We need the socket-end housing of an inline solar fuse. Zero is the shoulder that meets the partner; forward is positive.

- **Partner:** mouth 9.7 mm across and 5 mm deep, then an 8.1 mm bore to 23 mm; 4 mm pin; two opposite latch slots 6 to 8 mm from the axis and 5.5 mm wide; catches at 6.9 mm, undercut 10 degrees, reaching out to 8.6 mm. The lock holds 80 N.
- **Seal:** O-ring 7 x 1.5.
- **Socket contact:** front end at 18.5 mm, 5.0 mm across with its spring; 5.8 mm collar, front face at -2.5 mm, needing 0.5 mm of play. Keep fingers off it.
- **Fuse cap:** 10.3 mm across, end face at -27 mm, to be gripped and sealed.
- **Rear:** a TPU skin bonds on from -12 mm. A rigid core is moulded round from -14 mm at 20 MPa, and takes pull and twist.

Outdoor use, self-extinguishing. Tools with two side cores at most. 50,000 a year.

The latches decide the material. PC V0 is elastic enough for them, and TPU bonds to it. Each arm is 1 mm thick and bends 0.65 mm at its barb, 7.1 mm from the root: 1.5 x 1 x 0.65/7.1² = 1.9 % strain. The roots are rounded, the tips narrow to find their slots, and the barbs are undercut 10 degrees to match the catch. The arms lie in the parting plane, so they need no side core.

The nose is 22.5 mm long and 7 mm across. It is loose in the bore, so a 9.5 mm step centres the seal within 0.1 mm. The 7.4 mm groove squeezes the O-ring by about 22 %.

Inside, a chamber of 5.1 to 5.25 mm lets the socket spread and leaves a 0.9 mm wall. A 4.2 mm entry guides the pin and keeps fingers out. The two side cores meet behind it.

The rear spigot, 13 mm across, carries rings and keys for the core, and a 10.2 mm seat that grips the cap.

CAD program (build123d, mm):

```python
"""Female housing. Its axis is x, forward positive; x = 0 is the body's rear face, so the brief's zero, the shoulder, is at x = 12."""

import math
from build123d import *

DRAFT, CORE_DRAFT, ROOT_R = 1, 0.5, 0.35
BODY_D, FLATS, SLEEVE_D = 18.8, 11, 12
BAND_L, BASE_L = 0.9, 12
GRIP_D, GRIP_FROM, GRIP_TO = 15, 5.8, 9.5
POCKET_OUT, POCKET_R = 7.3, 0.5
POCKET_FLOOR = 2.2  # above the axis
SHORT_POCKET = [(3.6, POCKET_OUT), (3.6, 6.4), (5.2, 5.4), (10.2, 5.4), (10.2, POCKET_OUT)]
SPIGOT_D, SPIGOT_L, REAR_CONE = 13, 19, 0.1  # reaches over the fuse's cap; thick, to bear the first shot
RIB_D, RIB_ROOT, RIB_TOP, RIB_AT = 14.6, 1.8, 1.2, (-7.5, -13)  # take the pull
KEY_W = 2  # four keys between the ribs keep the housing from turning
SEAT_D, SEAT_L = 10.2, 4.5  # grips a 10x38 fuse's cap, whose round edge leads in; the cap is centred and shuts the melt out
WELL_D, WELL_FLOOR, FUNNEL_D, FUNNEL_L = 6, 10, 7.6, 1.4  # dry room for the contact's crimp and its wire to the fuse
MALE_L = 37.5
NOSE_D, NOSE_L, NOSE_R = 7, 22.5, 0.4
STEP_D, STEP_L, STEP_R = 9.5, 4.5, 0.7  # centres the O-ring in the partner's mouth within 0.1
GROOVE_W, GROOVE_AT = 2, 2.3
GROOVE_D = 7.4  # squeezes the O-ring by 22 %, and by 15 % with the step pushed to one side
ENTRY_D, ENTRY_L, ENTRY_LEAD = 4.2, 3.2, 0.35  # centres the partner's pin
CHAMBER_D, CHAMBER_REAR_D = 5.1, 5.25  # lets beams and spring spread; the nose's wall leaves its core 0.2 degrees of draft
ARM_L, ARM_T, ARM_W, ARM_OUT, ARM_SPLAY, ARM_TIP, ARM_ROOT_R = 11, 1, 5, 7.8, 0.15, 0.35, 0.5
ARM_TIP_W, ARM_LEAD = 3.5, 15  # the tips narrow to find their slots
BARB_AT, BARB_LAND, BARB_OUT = 7.1, 0.9, 8.65
BARB_HOOK = 10  # degrees of undercut on barb and catch, so that a pull draws them together
NICK_FROM, NICK_W, NICK_FLOOR = 3.4, 3.4, 7.6
EDGE_R = 0.2
CORE_SLOPE = math.tan(math.radians(CORE_DRAFT))
HOOK_SLOPE = math.tan(math.radians(BARB_HOOK))
NOSE_END = BASE_L + NOSE_L


def round_body(stations):
    """A solid about x through the stations (x, diameter); a third figure rounds that corner."""
    with BuildPart() as body:
        with BuildSketch() as section:
            Polygon((stations[0][0], 0), *[(x, d / 2) for x, d, *_ in stations if d], (stations[-1][0], 0), align=None)
            for x, d, *radius in stations:
                if radius:
                    fillet(section.vertices().sort_by_distance((x, d / 2, 0))[0], *radius)
        revolve(axis=Axis.X)
    return body.part


def pockets(outline):
    """Four drafted coring pockets: one each side of the axis, in both flats."""
    with BuildPart() as cut:
        with BuildSketch(Plane.XY.offset(FLATS / 2)) as plan:
            Polygon(*outline, align=None)
            fillet(plan.vertices(), POCKET_R)
        extrude(amount=FLATS / 2 - POCKET_FLOOR, dir=(0, 0, -1), taper=DRAFT)
        fillet(cut.edges().group_by(Axis.Z)[0], ROOT_R)
        mirror(about=Plane.XZ)
        mirror(about=Plane.XY)
    return cut.part


def housing_blank():
    """Body with flats, waisted grip, sleeve, and spigot with ribs and keys; all ahead of the shoulder is cut off later."""
    with BuildPart() as blank:
        add(round_body([(BAND_L, BODY_D), (MALE_L, BODY_D)]))
        Box(2 * MALE_L, 2 * BODY_D, FLATS, mode=Mode.INTERSECT)
        add(round_body([(-SPIGOT_L, SPIGOT_D), (-REAR_CONE, SPIGOT_D, ROOT_R), (0, BODY_D), (BAND_L, BODY_D),
                        (GRIP_FROM, GRIP_D), (GRIP_TO, GRIP_D), (BASE_L, SLEEVE_D), (MALE_L, SLEEVE_D)]))
        with Locations(*[(x, 0, 0) for x in RIB_AT]):
            add(round_body([(-RIB_ROOT / 2, SPIGOT_D), (-RIB_TOP / 2, RIB_D), (RIB_TOP / 2, RIB_D), (RIB_ROOT / 2, SPIGOT_D)]))
        with BuildSketch(Plane.YZ.offset(RIB_AT[1])):
            Rectangle(BODY_D, KEY_W)
            Rectangle(KEY_W, BODY_D)
            Circle(RIB_D / 2, mode=Mode.INTERSECT)
        extrude(amount=RIB_AT[0] - RIB_AT[1])
        add(pockets(SHORT_POCKET), mode=Mode.SUBTRACT)
    return blank.part


def rear_well(guide_d):
    """Stations of a housing's rear room: the fuse cap's seat, a funnel, the well, and the lead-in of the contact's guide."""
    ledge = SEAT_L - SPIGOT_L
    throat = ledge + FUNNEL_L
    return [(-SPIGOT_L, SEAT_D), (ledge, SEAT_D, ROOT_R), (ledge, FUNNEL_D),
            (throat, WELL_D + 2 * (WELL_FLOOR - throat) * CORE_SLOPE), (WELL_FLOOR, WELL_D),
            (WELL_FLOOR, guide_d + EDGE_R), (WELL_FLOOR + EDGE_R, guide_d)]


def female_rooms():
    """The rear well with the socket's chamber; the entry for the partner's pin."""
    lip = NOSE_END - ENTRY_L
    rear = round_body([*rear_well(CHAMBER_REAR_D), (lip, CHAMBER_D)])
    front = round_body([(lip, ENTRY_D), (NOSE_END - ENTRY_LEAD, ENTRY_D), (NOSE_END, ENTRY_D + 2 * ENTRY_LEAD)])
    return rear, front


root, barb, tip, step = BASE_L - ARM_TIP, BASE_L + BARB_AT, BASE_L + ARM_L, BASE_L + STEP_L
groove_from, groove_to = (BASE_L + GROOVE_AT + side * GROOVE_W / 2 for side in (-1, 1))
root_in, tip_in, neck_out = ARM_OUT - ARM_T, ARM_OUT - ARM_T + ARM_SPLAY, ARM_OUT + ARM_SPLAY
hook = (BARB_OUT - neck_out) * HOOK_SLOPE
wedge = ARM_TIP_W / 2 + (tip - root) * math.tan(math.radians(ARM_LEAD))
# latch arms: a shallow ramp leads in, a hooked shoulder holds
with BuildPart() as arms:
    with BuildSketch():
        Polygon((root, root_in), (barb + BARB_LAND, tip_in), (tip, tip_in + ARM_TIP), (tip, tip_in + 2 * ARM_TIP),
                (barb + BARB_LAND, BARB_OUT), (barb, BARB_OUT), (barb + hook, neck_out), (root, ARM_OUT), align=None)
        mirror(about=Plane.XZ)
    extrude(amount=ARM_W / 2, both=True, taper=CORE_DRAFT)
    with BuildSketch(Plane.XZ):
        Polygon((root, -wedge), (tip, -ARM_TIP_W / 2), (tip, ARM_TIP_W / 2), (root, wedge), align=None)
    extrude(amount=BODY_D, both=True, mode=Mode.INTERSECT)
with BuildPart() as housing:
    add(housing_blank())
    # the shoulder is drafted both ways from the parting
    with BuildSketch(Plane.XY.shift_origin((BASE_L, 0, 0))):
        Rectangle(MALE_L, 2 * BODY_D, align=(Align.MAX, Align.CENTER))
    extrude(amount=BODY_D, both=True, taper=CORE_DRAFT, mode=Mode.INTERSECT)
    # seal step with its groove, and the nose
    add(round_body([(root, STEP_D), (groove_from, STEP_D), (groove_from, GROOVE_D, EDGE_R), (groove_to, GROOVE_D, EDGE_R),
                    (groove_to, STEP_D), (step, STEP_D, STEP_R), (step, NOSE_D, EDGE_R), (NOSE_END, NOSE_D, NOSE_R)]))
    add(arms.part)
    roots = housing.edges(Select.NEW).filter_by(lambda edge: abs(edge.center().X - BASE_L) < EDGE_R and abs(edge.center().Z) < ARM_W / 3)
    fillet(roots, ARM_ROOT_R)
    # small flat let into the grip's cone
    with BuildSketch(Plane((NICK_FROM, 0, NICK_FLOOR))):
        Rectangle(GRIP_FROM, NICK_W, align=(Align.MIN, Align.CENTER))
    extrude(amount=BODY_D / 2 - NICK_FLOOR, taper=-DRAFT, mode=Mode.SUBTRACT)
    add(female_rooms(), mode=Mode.SUBTRACT)

result = housing.part
```
